- Finishes the top of a robot's neck and keeps spray out of the yoke that rises through it into the nodding head.
- Datum: neck's top rim, on its axis; z up, front is −y, mm.
- Neck: outside radius 75, wall 2.5. The collar is bonded to it.
- The yoke, 77.9 wide (x) by 44 deep, is lowered through from above.
- A bellows in front and a visor behind are bonded to upright faces at y −24.4 and +24.4, between z 21 and 34.
- Two eyes swing down over the front, left and right of the middle, to z 6. A finger may be there; the head closes on it with less than 40 N.
- The rest of the head stays above z 17.
- Seen among white shells, indoors, sprayed by cleaners. 200 a year.

Thin walls, a locating rim and a visible white surface suit a moulding in ABS.

The throat is 79 × 45 inside, half a millimetre clear of the yoke on each side. It rises 34 mm, which gives the bellows and the visor their bonding faces and stands well above any water on the collar. Its 1.8 mm walls taper by 0.6 degrees, so the core can draw out downward.

A flat disc, 2 mm thick and 80 in radius, covers the neck's rim. A short ring under it, 4 deep, centres it in the neck with 0.15 mm of play.

A rim 15 high hides the gap under the head, but only between the eyes and round the back. There the head leaves it at least 2 mm. Under the eyes the disc stays flat and its edge is bevelled. That leaves about 4 mm with the head fully down, and no thin wall for a finger to be pressed against. The gap still pinches a finger, so the collar relies on the head's drive to stay under 40 N.

The part in build123d (millimetres):

```python
"""Collar. A rim round the neck's top, and a throat that rises into the head and keeps spray from the yoke. Under the eyes it is flat, with a bevelled edge, so that no thin wall meets a finger."""

import math
from build123d import *

SKIN = 2.5  # injection mouldings
NECK_R = 75
COLLAR_R, COLLAR_H, COLLAR_T, THROAT, THROAT_H, THROAT_T = 80, 15, 2, (79, 45), 34, 1.8
COLLAR_EDGE, RIM_FRONT, RIM_REAR = (1.5, 0.6), (18, 34), (25, 10)  # the rim stops short of the eyes: where its top and its foot end, across and rearward


def slope(angle):
    return math.tan(math.radians(angle))


def symmetric(corners):
    """The right half of an outline, followed by its mirror image."""
    return [*corners, *((-c[0], *c[1:]) for c in reversed(corners))]


def outline(corners):
    """A face through corners (x, y) or (x, y, blend radius)."""
    points, ends, edges = [Vector(c[0], c[1]) for c in corners], [], []
    for k, c in enumerate(corners):
        back, on = (points[k - 1] - points[k]).normalized(), (points[(k + 1) % len(points)] - points[k]).normalized()
        radius, angle = c[2] if len(c) > 2 else 0, math.radians(back.get_angle(on)) / 2
        leg = radius / math.tan(angle) if radius else 0
        ends.append((points[k] + back * leg, points[k] + (back + on).normalized() * radius * (1 / math.sin(angle) - 1) if radius else None, points[k] + on * leg))
    for (start, middle, end), following in zip(ends, ends[1:] + ends[:1]):
        if middle is not None:
            edges.append(Edge.make_three_point_arc(start, middle, end))
        edges.append(Edge.make_line(end, following[0]))
    face = Face(Wire(edges))
    return face if face.normal_at().Z > 0 else -face


def throat(wall=0):
    with BuildPart() as body:
        for z, grow in ((0, wall + THROAT_H * slope(0.6)), (THROAT_H, wall)):
            with BuildSketch(Plane.XY.offset(z)):
                RectangleRounded(THROAT[0] + 2 * grow, THROAT[1] + 2 * grow, 1 + grow)
        loft(ruled=True)
    return body.part


t, spigot, rim = COLLAR_T, NECK_R - SKIN - 0.15, COLLAR_R - COLLAR_EDGE[0] - 0.1
section = [(0, 0), (spigot - 1.6, 0), (spigot - 1.5, -4), (spigot - 0.1, -4), (spigot, 0), (COLLAR_R, 0), (COLLAR_R - 0.03, t - COLLAR_EDGE[1]), (COLLAR_R - COLLAR_EDGE[0], t), (0, t)]
with BuildPart() as walls:
    extrude(Plane.XZ * outline(symmetric([(RIM_FRONT[1], t), (RIM_FRONT[0], COLLAR_H)])), COLLAR_R)
    extrude(Plane.YZ * outline([(RIM_REAR[1], t), (COLLAR_R, t), (COLLAR_R, COLLAR_H), (RIM_REAR[0], COLLAR_H)]), COLLAR_R, both=True)
    revolve(Plane.XZ * outline([(rim, t), (rim - 0.2, COLLAR_H), (rim - t + 0.1, COLLAR_H), (rim - t - 0.1, t)]), Axis.Z, mode=Mode.INTERSECT)
with BuildPart() as collar:
    revolve(Plane.XZ * outline(section), Axis.Z)
    add(walls.part)
    add(throat(THROAT_T))
    add(throat(), mode=Mode.SUBTRACT)

result = collar.part
```
